A lead battery of 10.5 kg, 132 mm long in the driving direction X and 197 mm across in Y, stands on a 3 mm rubber mat in an indoor cart, and this part locates it on the flat steel floor of its tray; 240 are needed a year. When the cart brakes hard, the battery pushes along X with about 55 N, yet it must slide out along Y through a 142 mm wide gap in the tray's edge. With the battery's centre as datum, the hold-down strap ends in two steel feet that reach Y ±130 and are held by M5 screws at Y ±118, where the tray floor has 10 mm holes that leave room below for threads.

The battery needs a stop fore and aft and a free way out sideways. A channel does both: a flat base with a lip along each long edge and open ends. It is laser cut from 2 mm S235 and bent twice, then welded to the tray.

The lips stand 136 mm apart inside, which leaves 2 mm on each side of the battery. Outside, the channel is 140 mm wide and fits the 142 mm gap. The lips are 15 mm high, so they rise 10 mm above the mat. Spread along 197 mm of battery, 55 N bends them by only a few MPa.

The base is 260 mm long, so the strap's feet rest on it fully. At Y ±118 it has 6.4 mm holes for M5 clinch nuts, whose bodies sit in the tray's 10 mm holes. The strap can then be unscrewed from above.

The part in CadQuery (millimetres):

```python
"""Battery cradle."""

import cadquery as cq

SIDES = (-1, 1)
BOX_T = 2
BATTERY = (132, 197, 155)
CLINCH_HOLE = {4: 5.4, 5: 6.4}
STRAP_FOOT = 130
STRAP_SCREW_Y = 118
CRADLE_IN = BATTERY[0] + 4
CRADLE_W = 2 * STRAP_FOOT
CRADLE_H = 15
STRAP_HOLES = [(0, j * STRAP_SCREW_Y) for j in SIDES]


def make_battery_cradle():
    inside = (
        cq.Workplane("XY", origin=(0, 0, BOX_T))
        .box(CRADLE_IN, CRADLE_W, CRADLE_H, centered=(True, True, False))
        .edges("|Y and <Z")
        .fillet(BOX_T)
    )
    return (
        cq.Workplane("XY")
        .box(CRADLE_IN + 2 * BOX_T, CRADLE_W, CRADLE_H, centered=(True, True, False))
        .edges("|Y and <Z")
        .fillet(2 * BOX_T)
        .cut(inside)
        .faces("<Z")
        .workplane(origin=(0, 0, 0))
        .pushPoints(STRAP_HOLES)
        .hole(CLINCH_HOLE[5])
    )


result = make_battery_cradle()
```
